- Where it goes: upright in the middle of a shallow open display at the back of a jewelry box, parting earrings from rings.
- The display is 146 mm wide and 192 mm high inside its lining. From the lining to the case's finished rear face is 18.5 mm.
- On one side, four earring ledges are glued to it by their ends. On the other are foam ring rolls 67 mm long and a short cross rail.
- Both fields should be equal and at least 70 mm wide.
- A separate cover, 0.5 mm thick, goes over both sides and the outer edge.
- Load: a few light earrings on each ledge, under 1 N.
- Quantity: 30,000 a year.

Two 70 mm fields in 146 mm leave 6 mm for the finished stile. A 4 mm MDF board with 0.5 mm of cover on each side takes 5 mm, and each field becomes (146 − 5) / 2 = 70.5 mm. The 67 mm rolls go in with 3.5 mm to spare.

It is 192 long, so it meets the lining at top and bottom, and 18 deep, so that its covered edge comes flush with the back of the case. The full depth also gives the ledges a broad side to be glued to.

The load is next to nothing, so the stile needs no joints or grooves. It is a plain rectangle sawn from sheet. The cover hides its outer cut edge, and the inner edge and both ends lie against the lining.

The model, in FreeCAD:

```python
"""Display stile, lying on its outer edge: X runs along its height, Z from the outer edge in to the lining."""

import FreeCAD as App
import Part
from FreeCAD import Vector

SKIN = 0.5
VELVET = 1
THIN = 3
BOARD = 4
CASE_D = 145
PAD_T, PLINTH_T, GAP = 1, 12, 2
BOTTOM = PAD_T + PLINTH_T + 2 * SKIN + GAP
CORE_D = CASE_D - 2 * SKIN
FLOOR_TOP, PITCH, DEEP_PITCH = BOTTOM + SKIN + BOARD, 33, 62
LEVELS = [FLOOR_TOP + THIN] + [FLOOR_TOP + THIN + DEEP_PITCH + i * PITCH for i in range(5)]  # shelves and well floor
BACK_Y, BACK_H = 50, LEVELS[-1] - THIN - FLOOR_TOP
DISPLAY_H = BACK_H - 2 * VELVET
DISPLAY_D = CORE_D / 2 - BACK_Y - THIN - VELVET
w = DISPLAY_H
h = BOARD
t = DISPLAY_D

result = Part.makeBox(w, h, t, Vector(-w / 2, -h / 2, 0))
Part.show(result)
```
